A servo motor turns the base of a robot arm through a pair of spur gears. This is the small gear, on the motor's shaft. Heights are measured from the motor's flange face toward the shaft's end.

- Shaft: 22 mm across, shoulder at 5.65, end at 55, with a 6 mm parallel key and an M6 thread in its end.
- Mating gear: module 2, 72 teeth, 20° pressure angle, teeth from 38 to 52, its axis 94 mm away. Its teeth are thinned by 0.04 mm.
- Play between the teeth: at most 0.1 mm, as it shows at the welding tip.
- Torque 7.7 N m, 23 N m at peak, in both directions, at up to 3,000 rpm, in grease.
- The gear goes in with the motor through a 56 mm round opening.
- 400 are needed each year.

A centre distance of 94 mm at module 2 leaves 22 teeth, 48 mm across the tips, which passes the 56 mm opening.

At peak the teeth carry 23 / 0.022 = 1,045 N. Over the mating gear's 14 mm width that bends them with about 110 MPa, easy for case-hardened 16MnCr5. Hardening is there for wear under constant reversing.

The teeth are 18 mm wide, so they overlap the mating gear at both ends. Behind them a 36 mm hub runs back to the shaft's shoulder. It is smaller than the 39 mm root circle, so the hob runs out freely over it.

The whole piece is 49.55 mm long, which leaves the shaft's end 0.2 mm short. An end screw and washer therefore clamp the gear against the shoulder.

The keyway is broached before hardening, and the bore and the teeth are ground afterwards, because hardening can warp the teeth by more than the 0.02 mm that the play has to spare. Thinning the teeth by 0.04 mm gives 0.08 mm of play in the pair.

The model, in FreeCAD:

```python
"""Pinion of J1, the arm's first axis. Its toothed end is at z = 0, 55.2 from the motor's flange face, and z runs back toward the flange."""

import math
import FreeCAD as App
import Part
from FreeCAD import Vector

LEAD_IN = 0.5
KEY_DEPTH = {2: (1.2, 1), 4: (2.5, 1.8), 5: (3, 2.3), 6: (3.5, 2.8)}  # DIN 6885: in the shaft, in the hub

# The motor
PILOT_H = 5
SHAFT = 22
SHAFT_L = 55
KEY = 6

# The gear
MODULE = 2
TEETH = 22
WIDTH = 18
BACKLASH = 0.02

END_GAP = 0.2  # a shaft ends this far short of the hub that its end screw clamps
PINION_HUB = 36


def polar(radius, degrees):
    return Vector(radius * math.cos(math.radians(degrees)), radius * math.sin(math.radians(degrees)), 0)


def gear_outline():
    """Involute teeth of 20 degrees, one centred on +x; the blank trims their tips."""
    pitch_r = MODULE * TEETH / 2
    base, tip, root = pitch_r * math.cos(math.radians(20)), pitch_r + 1.05 * MODULE, pitch_r - 1.25 * MODULE
    low, step = max(base, root + 0.4 * MODULE), 360 / TEETH
    foot = half_tooth(pitch_r, low) + math.degrees(0.22 * MODULE / root)
    edges = []
    for k in range(TEETH):
        middle = k * step
        right = [polar(r, middle - half_tooth(pitch_r, r)) for r in (low, pitch_r, tip)]
        left = [polar(r, middle + half_tooth(pitch_r, r)) for r in (tip, pitch_r, low)]
        toe = [polar(root, middle + turn) for turn in (-foot, foot, step - foot)]
        edges += [
            Part.LineSegment(toe[0], right[0]).toShape(),
            Part.Arc(*right).toShape(),
            Part.LineSegment(right[2], left[0]).toShape(),
            Part.Arc(*left).toShape(),
            Part.LineSegment(left[2], toe[1]).toShape(),
            Part.LineSegment(toe[1], toe[2]).toShape(),
        ]
    return Part.Face(Part.Wire(edges))


def half_tooth(pitch_r, r):
    """Half a tooth's angle at the radius r."""
    def involute(radius):
        a = math.acos(min(1, pitch_r * math.cos(math.radians(20)) / radius))
        return math.tan(a) - a

    return math.degrees((math.pi / 2 - BACKLASH) * MODULE / (2 * pitch_r) + involute(pitch_r) - involute(r))


def shoulder():
    """How far the shoulder of a motor's shaft stands from its flange."""
    return PILOT_H + 0.65


PINION_L = SHAFT_L - shoulder() + END_GAP


def hub_keyway(d, key, length):
    """DIN 6885, on +x."""
    return Part.makeBox(d / 2 + KEY_DEPTH[key][1], key, length + 2, Vector(0, -key / 2, -1))


# Toothed end, with the seam of the blank turned into a gap between teeth
tip_d = MODULE * (TEETH + 2)
blank = Part.makeCylinder(tip_d / 2, WIDTH)
blank.rotate(Vector(0, 0, 0), Vector(0, 0, 1), 180 / TEETH)
gear = gear_outline().extrude(Vector(0, 0, WIDTH)).common(blank)

hub = Part.makeCylinder(PINION_HUB / 2, PINION_L - WIDTH, Vector(0, 0, WIDTH))
piece = gear.fuse(hub).removeSplitter()

# Bore, chamfered at both ends
r = SHAFT / 2
profile = Part.makePolygon([
    Vector(0, 0, 0),
    Vector(r + LEAD_IN, 0, 0),
    Vector(r, 0, LEAD_IN),
    Vector(r, 0, PINION_L - LEAD_IN),
    Vector(r + LEAD_IN, 0, PINION_L),
    Vector(0, 0, PINION_L),
    Vector(0, 0, 0),
])
bore = Part.Face(profile).revolve(Vector(0, 0, 0), Vector(0, 0, 1), 360)
piece = piece.cut(bore).cut(hub_keyway(SHAFT, KEY, PINION_L))

result = piece.removeSplitter()
Part.show(result)
```
